This covers the sides and top of an oil-fired heater and comes off for service. Sizes in mm: back from the front panel's face, up from the frame.

- It fits over two panels, 457 wide and 762 high, whose outer faces are 673 apart. The front one slopes at 45° from 572 up to 190 back; leave that face free.
- M5 threads in the panels: each side at 17 back/115 and 382 up, 115/645, and 656/115, 382 and 649; one on top, centred, 240 back.
- Flue: 97 × 47, about 280 °C, centred 20 left and 571 back, ending 7 above the panels' top. Keep 15 clear all round.
- The burner draws 72 m³/h through this part; keep that under 1 m/s, with no gap a finger can enter at the sides.
- M5 earth stud on the left, 300 back, 200 up.
- Rain; 1,500 a year.

Sides and top in one folded U leave no seam along the roof for rain to enter, and a single piece to lift off. It is 1.5 mm DC01, laser cut, folded and powder coated.

The sides are deeper than the roof is wide, so on a plain 90° fold the far side would hit the press brake's ram. Each top edge is therefore folded in two strokes of 45°, which bevels the corner by 3.5 mm.

Thirteen slots, 19 × 6.4, take the screws and forgive errors in a large folded part. Each side has 32 air slots of 64 × 6.4. Together they open 257 cm², so 0.02 m³/s enters at 0.8 m/s, and 6.4 mm keeps fingers out.

The roof window is 164 × 89, which leaves at least 17 mm round the flue. The front edges follow the sloping face. A rounded nib of 10 mm radius stands at the left side's top rear corner.

The model, in FreeCAD:

```python
"""Hood."""

import math

import FreeCAD as App
import Part
from FreeCAD import Vector

WIDTH, DEPTH, HEIGHT, SLOPE = 457, 673, 762, 190
T = 1.5
KNEE = HEIGHT - SLOPE
SCREW_EDGE, SCREW_Z, SLOPE_SCREW, TOP_SCREW_Y = 17, (115, 382, 649), (115, 645), 240
SLOT_W, SCREW_SLOT_L, VENT_L = 6.4, 19, 64
VENTS = [(DEPTH / 2 + side * y, z - 26 * row) for side in (-1, 1) for y in (91, 208) for z in (463, 339) for row in range(4)]
WINDOW, WINDOW_L, WINDOW_W = (-20, 568), 164, 89
HOOD_CORNER = 3.5
NIB_R = 10
HOOD_STUD = (300, 200)
CLINCH_STUD_D = 5

HALF = WIDTH / 2

x, top, wall_top = HALF + T, HEIGHT + T, HEIGHT - HOOD_CORNER


def upper_edges(shape):
    """The edges along Y, without those at the bottom."""
    return [e for e in shape.Edges if e.BoundBox.YLength > DEPTH / 2 and e.BoundBox.ZMin > HEIGHT / 2]


def slot(length, centre, along, through):
    """A slot of this overall length, reaching by the vector through to both sides of its centre."""
    along = Vector(along).normalize()
    tip = along * (SLOT_W / 2)
    side = through.cross(along).normalize() * (SLOT_W / 2)
    reach = along * ((length - SLOT_W) / 2)
    a, b = centre - through - reach, centre - through + reach
    outline = Part.Wire([
        Part.LineSegment(a - side, b - side).toShape(),
        Part.Arc(b - side, b + tip, b + side).toShape(),
        Part.LineSegment(b + side, a + side).toShape(),
        Part.Arc(a + side, a - tip, a - side).toShape(),
    ])
    return Part.Face(outline).extrude(through * 2)


hood = Part.makeBox(2 * x, DEPTH, top, Vector(-x, 0, 0))
hood = hood.makeChamfer(HOOD_CORNER, upper_edges(hood))
hood = hood.makeFillet(2 * T, upper_edges(hood))
open_faces = [f for f in hood.Faces if f.BoundBox.YLength < T or f.BoundBox.ZMax < T]
hood = hood.makeThickness(open_faces, -T, 1e-4)

# the sides follow the control face
profile = [(0, KNEE), (SLOPE - HOOD_CORNER, wall_top), (SLOPE, wall_top), (SLOPE, top), (0, top), (0, KNEE)]
outline = Part.makePolygon([Vector(-WIDTH, y, z) for y, z in profile])
hood = hood.cut(Part.Face(outline).extrude(Vector(2 * WIDTH, 0, 0)))

# rounded nib at the left side's top rear corner
nib_y, nib_z = DEPTH + NIB_R, top - NIB_R
lower_rear = Vector(-x, DEPTH, top - 2 * NIB_R)
arc_start = Vector(-x, nib_y, top - 2 * NIB_R)
arc_end = Vector(-x, nib_y - math.sqrt(NIB_R**2 - (wall_top - nib_z) ** 2), wall_top)
upper_rear = Vector(-x, DEPTH, wall_top)
outline = Part.Wire([
    Part.LineSegment(lower_rear, arc_start).toShape(),
    Part.Arc(arc_start, Vector(-x, nib_y + NIB_R, nib_z), arc_end).toShape(),
    Part.LineSegment(arc_end, upper_rear).toShape(),
    Part.LineSegment(upper_rear, lower_rear).toShape(),
])
nib = Part.Face(outline).extrude(Vector(T, 0, 0))
hood = hood.fuse(nib).removeSplitter()

# vents, through both sides
across = Vector(WIDTH, 0, 0)
hood = hood.cut([slot(VENT_L, Vector(0, y, z), Vector(0, 1, 0), across) for y, z in VENTS])

# the thirteen places where the hood is screwed on: six on each side and one on top
upright = [(SCREW_EDGE, z) for z in SCREW_Z[:2]] + [(DEPTH - SCREW_EDGE, z) for z in SCREW_Z]
screw_slots = [slot(SCREW_SLOT_L, Vector(0, y, z), Vector(0, 0, 1), across) for y, z in upright]
screw_slots.append(slot(SCREW_SLOT_L, Vector(0, *SLOPE_SCREW), Vector(0, 1, 1), across))
screw_slots.append(slot(SCREW_SLOT_L, Vector(0, TOP_SCREW_Y, HEIGHT), Vector(1, 0, 0), Vector(0, 0, 2 * T)))
hood = hood.cut(screw_slots)

window_corner = Vector(WINDOW[0] - WINDOW_L / 2, WINDOW[1] - WINDOW_W / 2, HEIGHT - 2 * T)
hood = hood.cut(Part.makeBox(WINDOW_L, WINDOW_W, 4 * T, window_corner))

# for the flush earth stud
hood = hood.cut(Part.makeCylinder(CLINCH_STUD_D / 2, 4 * T, Vector(-HALF - 2 * T, *HOOD_STUD), Vector(1, 0, 0)))

result = hood
Part.show(result)
```
